Each of the four poles in a 250 A tap-off box needs this conductor to join its isolator's load clip to its fuse or neutral terminal, whose seats lie in one plane. From the clip's centre, the 24 mm long clip takes two 4 mm rivets 12 mm apart, an insulating block underneath takes a 4.2 mm screw at 16.5 mm, and the terminal's M10 bolt, with a 23 mm washer, stands at 46 mm; a cover wall between 26 and 30 mm has an opening only 22 mm wide, and screw heads of 8 mm stand at 65 mm on the centreline and at 46 mm, 21 mm to either side. Current density may reach 3.5 A/mm² in air near 60 °C, and yearly demand is 8,000.

Both seats are level, so the strap is a flat blank with no bends. At 8,000 a year a progressive die pays for itself.

Copper of 4.76 mm, 20 mm wide, carries 250/95 = 2.6 A/mm². Beside the 4.5 mm screw hole the width falls to 15.5 mm and the density rises to 3.4, just inside the limit.

The strap stays 20 mm wide until 31 mm from the clip, which takes it through the cover's opening with about 1 mm on each side. Only then does it widen, to a 30 mm pad that supports the whole washer. A wider pad would soon meet the screw heads beside the bolt, which are 2 mm away. It ends at 60 mm, 1 mm short of the head on the centreline.

Tin plating keeps the bolted and riveted joints from oxidising. The corners are rounded to 3 mm.

CAD program (OpenSCAD, mm):

```openscad
// Load strap.

$fn = 96;

BAR_T = 4.76;
CLEAR_4 = 4.5;
BAR_W = 20;
CLIP_L = 24;
RIVET_PITCH = 12;
FIX = 16.5;
FUSE_X = 100;
PAD_W = 30;
NH1_STUDS = 175;
SWITCH_X = -58.5;
BREAK = 25;

module bar_holes(clips = [], screws = [], bolts = []) {
    for (x = clips, s = [-1, 1])
        translate([x + s * RIVET_PITCH / 2, 0]) circle(d = 4.1);
    for (x = screws)
        translate([x, 0]) circle(d = CLEAR_4);
    for (x = bolts)
        translate([x, 0]) circle(d = 11);
}

// A bar that widens to a terminal pad.
module paddle(start, shoulder, end, width) {
    edge = [
        [start, BAR_W / 2],
        [shoulder - 5, BAR_W / 2],
        [shoulder, width / 2],
        [end, width / 2]
    ];
    // Round the inner corners, then the outer ones, to the same radius
    offset(r = 3) offset(delta = -3)
        offset(r = -3) offset(delta = 3)
            polygon(concat(
                [for (p = edge) [p[0], -p[1]]],
                [for (i = [len(edge) - 1 : -1 : 0]) edge[i]]
            ));
}

bolt = FUSE_X - NH1_STUDS / 2 - SWITCH_X - BREAK;

translate([0, 0, -BAR_T])
    linear_extrude(height = BAR_T)
        difference() {
            paddle(-CLIP_L / 2, bolt - 10, bolt + 14, PAD_W);
            bar_holes([0], [FIX], [bolt]);
        }
```
